The beam that clamps the screen's upper edge is set up and down by hand. At each end it needs a piece that joins it to two fingers reaching through slots in the column wall.

Datum: midway between the fingers, at their mid-height. The fingers are 15 wide and 75 high, 225 mm to front and back. They end 7 mm out from the wall, and can shift 0.5 mm to front or back while the screws of their guide rods are slack. Each has 9 mm holes at -25, 0 and +25 in height and a 6 mm dowel standing out at -12.5. The beam's end is 30 deep and 25 high, its middle 38 above datum, with M5 threads 7.5 to front and back. From beam end to wall there are 17 mm. Each end carries about 55 N, and only the front finger may be holding it. Operators handle this part, in a damp room. Forty a year.

With only the front finger holding, 55 N acts on a 225 mm lever: 12.4 N m. An upright plate 100 mm high and 10 thick has 16,700 mm³, so that is about 0.7 MPa and the beam's end hardly drops.

Ten millimetres also leaves 7 mm to the wall, and lets the two M5 screws for the beam sit flush in countersinks on the wall side.

The plate is 520 long and 100 high, so it covers both fingers fully. At each finger it has three 9 mm holes, and one reamed to 6.02 for the dowel, which sets the height so that the screws only clamp. The guide rods' screws are slackened while the plate goes on, so that both dowels find their holes. Front and back are alike, so the same plate turned round fits the other end.

It is laser-cut from 6061, drilled in one jig and anodised, with the outline broken by 0.3 mm for the operator's hands. The dowel holes are plugged for the anodising, which would narrow them by 0.01 to 0.02 mm.

The part in FreeCAD (millimetres):

```python
"""Side plate, lying flat about its middle: x runs between front and back, y is up as fitted, and z points to the wall."""

import FreeCAD as App
import Part
from FreeCAD import Vector

SIDES = (-1, 1)
PLATE = 10
EDGE_BREAK = 0.3  # on the cut edges that a hand meets
SLOT_Y = 225
FINGER_PITCH = 25
DOWEL_SLIP = 6.02
SCREEN_H = 900
SCREEN_Z = 376
BEAM_GAP = 42
BEAM_HOLES = 15
BEAM_Z = SCREEN_Z + SCREEN_H + BEAM_GAP
SIDE_L = 520
SIDE_H = 100
SIDE_Z = 1280
CLEAR = {3: 3.4, 4: 4.5, 5: 5.5, 6: 6.6, 8: 9, 10: 11, 16: 18}  # ISO 273 medium; M16 has 0.5 more
SUNK_HEAD = 2.24  # ISO 10642: head over thread


def pair(pitch, about=0):
    return (about - pitch / 2, about + pitch / 2)


def through(piece, points, d, thick):
    """Holes through a plate that lies about z = 0."""
    return piece.cut([Part.makeCylinder(d / 2, thick, Vector(x, y, -thick / 2)) for x, y in points])


def sunk(piece, points, thread, thick, faces=SIDES):
    """Holes for ISO 10642 screws, sunk from the given faces; 1 is the wall side."""
    d = CLEAR[thread]
    across = SUNK_HEAD * thread
    piece = through(piece, points, d, thick)
    for s in faces:
        piece = piece.cut([
            Part.makeCone(across / 2, d / 2, (across - d) / 2, Vector(x, y, s * thick / 2), Vector(0, 0, -s))
            for x, y in points
        ])
    return piece


def panel(xs, ys, thick, radius):
    """A plate about z = 0, from its corners."""
    box = Part.makeBox(xs[1] - xs[0], ys[1] - ys[0], thick, Vector(xs[0], ys[0], -thick / 2))
    corners = [e for e in box.Edges if abs(e.CenterOfMass.z) < 1e-4]
    return box.makeFillet(radius, corners)


def break_edges(piece, thick):
    """Chamfers a flat sheet's outline on both faces."""
    outline = [e for e in piece.Edges if abs(abs(e.CenterOfMass.z) - thick / 2) < 1e-4]
    return piece.makeChamfer(EDGE_BREAK, outline)


def make_side_plate():
    p = panel(pair(SIDE_L), pair(SIDE_H), PLATE, 3)
    p = break_edges(p, PLATE)
    p = through(p, [(f * SLOT_Y, k * FINGER_PITCH) for f in SIDES for k in (-1, 0, 1)], CLEAR[8], PLATE)
    p = through(p, [(f * SLOT_Y, -FINGER_PITCH / 2) for f in SIDES], DOWEL_SLIP, PLATE)
    p = sunk(p, [(y, BEAM_Z - SIDE_Z) for y in pair(BEAM_HOLES)], 5, PLATE, faces=[1])
    return p


result = make_side_plate()
Part.show(result)
```
